Two back plates rest on the wearer's ribs, one each side of the spine, each turned 34° to follow them. Something has to hold them together across the back: this piece is the right half of that tie.

Distances are from the wearer's middle plane. The right plate is 3 mm thick and has an upright slot, 40 mm high and 4 mm wide, centred 65 mm out; about 8 mm of plate separates the slot from the plate's inner edge. The left half carries a ladder lock for 38 mm webbing. Its gripping bar stands 6 mm beyond the middle, on the left, and its lip ends 12 mm from the bar.

Each plate is pressed on the ribs with 61 N forward, so the slant drives it outward with 61 × tan 34° = 41 N. The spacing must be adjustable by about 20 mm. 500 a year.

Only tension acts here, 41 N, so webbing does the job: 38 mm wide to suit the lock and the 40 mm slot, 1.5 mm thick, cut to length and folded.

One end passes through the plate's slot, round the strip of plate beside it, and is sewn down on the strap over 13 mm. This end never needs adjusting, and a sewn loop needs no buckle against the back.

The other end runs across the middle to the ladder lock, round its gripping bar and back under the lip. The tail is 34 mm from the bar. With 12 mm of it needed to reach past the lip, about 22 mm remains to let the plates apart. Pulling the tail brings them together.

The part in CadQuery (millimetres):

```python
"""Right cross strap."""

import math
import cadquery as cq

Z = cq.Vector(0, 0, 1)
FOOT_X, FOOT_Y, FOOT_Z = 123, -119, 85  # where the strut meets its stoop axis
LEAN = 9  # the struts lean back
PAD_AT = 276
PAD_TURN = 34
PAD_OFF = 17
PAD_T = 3
CROSS_AT = -14
CROSS_SLOT = -57
WEB = 1.5
WIDTH = 38
TIGHT = 1.5 * WEB  # webbing's bend round a bar, at its middle
LAP = WEB + 0.1  # from a strap to what is folded back on it
TAIL = 34  # the end that is pulled tight
BAR_RISE = 3
BAR_X = -6


def on_pad(x, z):
    """A point of the pad's section, seen along the trunk; z backward."""
    pad = cq.Location((FOOT_X, 0, 0), (0, 0, 1), PAD_TURN)
    return cq.Vector((pad * cq.Location((x, PAD_OFF - z, 0))).toTuple()[0])


def eye(x, y, tail):
    """Points that take a strap round a bar and back, to lie on its own face."""
    steps = [(BAR_RISE, 0), (BAR_RISE, 2 * BAR_RISE), (-2.6, 2 * BAR_RISE), (-7, LAP), (-tail, LAP)]
    return [cq.Vector(x - along, y - up, 0) for along, up in steps]


def draw_side(sketch, points, half):
    """The left side of the strap along its middle line, with concentric bends."""
    ways = [(b - a).normalized() for a, b in zip(points, points[1:])]
    for point, way, onward in zip(points[1:], ways, ways[1:]):
        back = TIGHT * math.tan(way.getAngle(onward) / 2)
        toward = math.copysign(1, way.cross(onward).z)
        left, next_left = Z.cross(way), Z.cross(onward)
        begin, end = point - way * back, point + onward * back
        centre = begin + left * (toward * TIGHT)
        middle = centre + (left + next_left).normalized() * (half - toward * TIGHT)
        begin, end = begin + left * half, end + next_left * half
        sketch = sketch.lineTo(begin.x, begin.y).threePointArc((middle.x, middle.y), (end.x, end.y))
    tip = points[-1] + Z.cross(ways[-1]) * half
    return sketch.lineTo(tip.x, tip.y)


# sewn through the slot of its plate, then round the bar of the ladder lock
loop = [on_pad(CROSS_SLOT - x, e * BAR_RISE - PAD_T / 2) for x, e in ((13, 1), (1, 1), (1, -1), (14, -1))]  # round the plate's edge
sewn = [loop[-1] + cq.Vector(-x, -LAP, 0) for x in (22, 9)]
points = [*sewn, *loop, *eye(BAR_X, loop[-1].y, TAIL)]

half = WEB / 2
start = points[0] + Z.cross((points[1] - points[0]).normalized()) * half
outline = cq.Workplane("XY", origin=(0, 0, PAD_AT + CROSS_AT)).moveTo(start.x, start.y)
outline = draw_side(outline, points, half)
# across the tail's end, and back along the other side
corner = points[-1] + Z.cross((points[-2] - points[-1]).normalized()) * half
outline = draw_side(outline.lineTo(corner.x, corner.y), points[::-1], half)

result = (
    outline.close()
    .extrude(WIDTH / 2, both=True)
    .rotate((0, 0, 0), (1, 0, 0), LEAN)
    .translate((0, FOOT_Y, FOOT_Z))
)
```
